A small motor, 4.1 mN m stalled and 12,500 rpm free, drives a plastic wheel of 53 teeth through this gear; the wheel has module 0.3, a 25 degree pressure angle, a profile shift of −0.15 and teeth thinned by 0.09 mm for backlash, and its axis is 9.15 mm away. Measured from the face of the motor's bearing boss, the 1.0 mm shaft ends at 2.15 mm, with a knurl 1.06 mm over its crests from 0.25 to 1.85 mm, and the wheel's teeth run from 0.3 to 1.4 mm. The motor goes in with the gear already on it, through a 4 mm hole, and the wheel is then lowered over the gear's free end; 50,000 a year.

The centre distance leaves 2 x 9.15 / 0.3 − 53 = 8 teeth. Their profile is shifted outward by 0.15, to match the wheel and to thicken roots that so few teeth would leave thin. That makes 3.09 mm over the tips, which passes the 4 mm hole.

Between the tooth roots and the 1.0 mm bore only 0.37 mm of metal remains. The knurl presses into that with 0.06 mm of interference, and the whole motor torque passes there. Free-cutting brass takes it, and it turns and hobs quickly at this number. The blank is drilled and turned in one chucking, then hobbed on its bore, so the teeth run true to the shaft.

The gear is 2 mm long. It starts 0.15 mm off the boss, ends flush with the shaft and covers the wheel's full width. A 0.1 mm chamfer on the free end lets the wheel's teeth drop in.

CAD program (build123d, mm):

```python
"""Motor pinion. z = 0 is its end toward the motor, 0.15 mm off the boss's face; Z points to the free end."""

from math import acos, cos, degrees, radians, sin, tan
from build123d import *

DRAFT = 0.5
OUTPUT_X = -10
STAGES = [(0.3, 8, 53, 0.15, 25), (0.3, 12, 48, 0.3, 25), (0.45, 9, 31, 0.2, 25), (0.55, 11, 29, 0.2, 25)]
ROOT_BLEND = 0.48  # height of the round between the teeth, in modules
CENTRES = [m * (pinion + wheel) / 2 for m, pinion, wheel, *_ in STAGES]
PIN_X = OUTPUT_X + CENTRES[3]
MOTOR_X, SHORT_PIN_X = PIN_X + CENTRES[0], PIN_X + CENTRES[1]
PINION_L = 2
PINION_CHAMFER = 0.1
MOTOR_SHAFT = 1


def boss(places, d, z0, z1, angle=DRAFT, mode=Mode.ADD):
    """Round bosses or cored holes, d across at z0 and narrowing toward z1."""
    high = abs(z1 - z0)
    for x, y in places:
        plane = Plane((x, y, z0), x_dir=(1, 0, 0), z_dir=(0, 0, z1 - z0))
        solid = Solid.make_cone(d / 2, d / 2 - high * tan(radians(angle)), high, plane) if angle else Solid.make_cylinder(d / 2, high, plane)
        add(solid, mode=mode)


def hole(places, d, z0, z1, angle=0, lead_in=0):
    """Holes that open at z0, with a lead-in chamfer there."""
    boss(places, d, z0, z1, angle, Mode.SUBTRACT)
    if lead_in:
        boss(places, d + 2 * lead_in, z0, z0 + (lead_in if z1 > z0 else -lead_in), 45, Mode.SUBTRACT)


def teeth(module, count, shift, angle, thinning, first):
    """Involute spur teeth with round roots; the first tooth stands at that angle."""
    alpha = radians(angle)
    pitch = module * count / 2
    base, tip, depth = pitch * cos(alpha), pitch + module * (1 + shift), pitch - module * (1 - shift)
    root = depth - module / 4
    involute = lambda a: degrees(tan(a) - a)
    at_pitch = 90 / count + degrees((2 * shift * module * tan(alpha) - thinning) / (2 * pitch))
    half = lambda r: at_pitch + involute(alpha) - involute(acos(min(base / r, 1)))
    polar = lambda r, a: Vector(r * cos(radians(a)), r * sin(radians(a)))
    foot = root + ROOT_BLEND * module
    start, lean = max(base, foot), degrees(acos(min(base / foot, 1)))
    radii = [start + (tip - start) * (k / 4) ** 1.5 for k in range(5)]
    step, edges = 360 / count, []
    for a in (first + k * step for k in range(count)):
        for side in (-1, 1):
            edges.append(Edge.make_spline([polar(r, a + side * half(r)) for r in radii]))
            if foot < start:
                edges.append(Edge.make_line(polar(foot, a + side * half(foot)), polar(start, a + side * half(foot))))
        edges.append(Edge.make_three_point_arc(polar(tip, a - half(tip)), polar(tip, a), polar(tip, a + half(tip))))
        # the root runs into both flanks without a corner
        left, right = a + half(foot), a + step - half(foot)
        edges.append(Edge.make_spline([polar(foot, left), polar(root, a + step / 2), polar(foot, right)], [polar(-1, left - lean), polar(1, right + lean)]))
    return Face(Wire.combine(edges, 1e-6)[0])


def pinion_teeth(stage):
    module, count, _, shift, angle = STAGES[stage]
    return teeth(module, count, shift, angle, 0, 180)


def raised(outline, z0, z1, mode=Mode.ADD):
    extrude(outline.translate((0, 0, z0)), z1 - z0, dir=(0, 0, 1), mode=mode)


ORIGIN, OUTPUT, PIN, SHORT_PIN, MOTOR = ([(x, 0)] for x in (0, OUTPUT_X, PIN_X, SHORT_PIN_X, MOTOR_X))
PINION_D = STAGES[0][0] * (STAGES[0][1] + 2 + 2 * STAGES[0][3])

with BuildPart() as pinion:
    raised(pinion_teeth(0), 0, PINION_L)
    with BuildSketch(Plane.XZ):  # chamfer on the teeth's outer ends
        r, c = PINION_D / 2, PINION_CHAMFER
        Polygon((r + c, PINION_L - 2 * c), (r + c, PINION_L), (r - c, PINION_L), align=None)
    revolve(mode=Mode.SUBTRACT)
    hole(ORIGIN, MOTOR_SHAFT, PINION_L, 0, lead_in=PINION_CHAMFER)

result = pinion.part
```
